Two hooks lock a centrifuge's lid, one near each side, and must turn as one. This part joins them. Positions are from the machine's middle.
- Bracket: two ears of 2 mm sheet with 10.25 mm holes, outer faces 106.2 mm to each side. The part goes in endwise through both.
- Hooks: 3 mm thick, centred 123 mm to each side. Each has a 10.2 mm bore with two flats 7.15 mm apart; both noses must point the same way.
- An M4 x 8 screw with 1.5 mm of washers holds each hook from outside.
- Motion: 12° back and forth, greased, driven by a solenoid at the left hook, or by a release rod pushed in by hand against the right one.
- Load: a pull on the locked lid puts 138 N on each hook, square to the axis.
- Sideways float: at most 0.5 mm each way.
- 1,500 a year, for rooms of 5 to 40 °C.

The hooks sit outside the ears, so the lid's pull bends the shaft. It is 10 mm thick, turned from stainless 303, which cuts freely and needs no plating that would eat into the 0.25 mm of play in the ears.

Each end has two milled flats, 7 mm apart and in line with those at the other end. They carry the turn from the left hook to the right one, or the other way when the release rod is used, and keep the noses aligned. The flats are 2.8 mm long for a 3 mm hook, so the screw clamps the hook against the shoulder instead of bottoming on the shaft.

The shaft goes in endwise, so clips in two grooves hold it, one at each side of the left ear, with 0.3 mm of float each way.

The grooves are the weakest place, at 8 mm diameter: 138 N x 17.8 mm / 50.3 mm³ = 49 MPa, which is low for this steel.

The model, in build123d:

```python
"""Lock shaft."""

from build123d import *

UP = (Align.CENTER, Align.CENTER, Align.MIN)
DOWN = (Align.CENTER, Align.CENTER, Align.MAX)
TO_LEFT = Rot(Y=-90)
TO_RIGHT = Rot(Y=90)
SIDES = (-1, 1)
SHEET = 2
HOOK_X = 123
HOOK_T = 3
SHAFT_D, SHAFT_FLAT, FLAT_L, SHAFT_TAP = 10, 3.5, HOOK_T - 0.2, (4, 0.7, 10, 13)  # tapped hole: size, pitch, thread, depth
COIL_AXIS = 16.8
EAR_X, SHAFT_END = HOOK_X - COIL_AXIS, HOOK_X - HOOK_T / 2 + FLAT_L
SHAFT_GROOVES = (8, (EAR_X + 0.3, EAR_X - SHEET - 1.3), 1.05)  # a clip at each side of the left ear


def turned(*points):
    """Body of revolution about z from (radius, z) corners."""
    with BuildPart() as body:
        with BuildSketch(Plane.XZ):
            Polygon(*points, align=None)
        revolve()
    return body.part


def ring(outer, inner, height):
    return turned((inner / 2, 0), (outer / 2, 0), (outer / 2, height), (inner / 2, height))


def tap_drill(d, pitch):
    return round(d - pitch + 0.01, 1)


def tapped_hole(d, pitch, thread, depth):
    """A blind tapped hole from z = 0 downward, with the drill's point."""
    core = tap_drill(d, pitch) / 2
    return turned((0, 0), (0, -depth - 0.6 * core), (core, -depth), (core, -thread), (d / 2, -thread), (d / 2, 0))


groove_d, grooves, groove_w = SHAFT_GROOVES
with BuildPart() as shaft:
    with Locations(TO_RIGHT):
        Cylinder(SHAFT_D / 2, SHAFT_END, align=UP)
        with Locations((0, 0, SHAFT_END)):
            add(tapped_hole(*SHAFT_TAP), mode=Mode.SUBTRACT)
            with Locations(*[(0, s * (SHAFT_FLAT + 1)) for s in SIDES]):
                Box(SHAFT_D, 2, FLAT_L, align=DOWN, mode=Mode.SUBTRACT)
    mirror(about=Plane.YZ)
    with Locations(*[TO_LEFT * Pos(Z=x) for x in grooves]):
        add(ring(SHAFT_D + 1, groove_d, groove_w), mode=Mode.SUBTRACT)

result = shaft.part
```
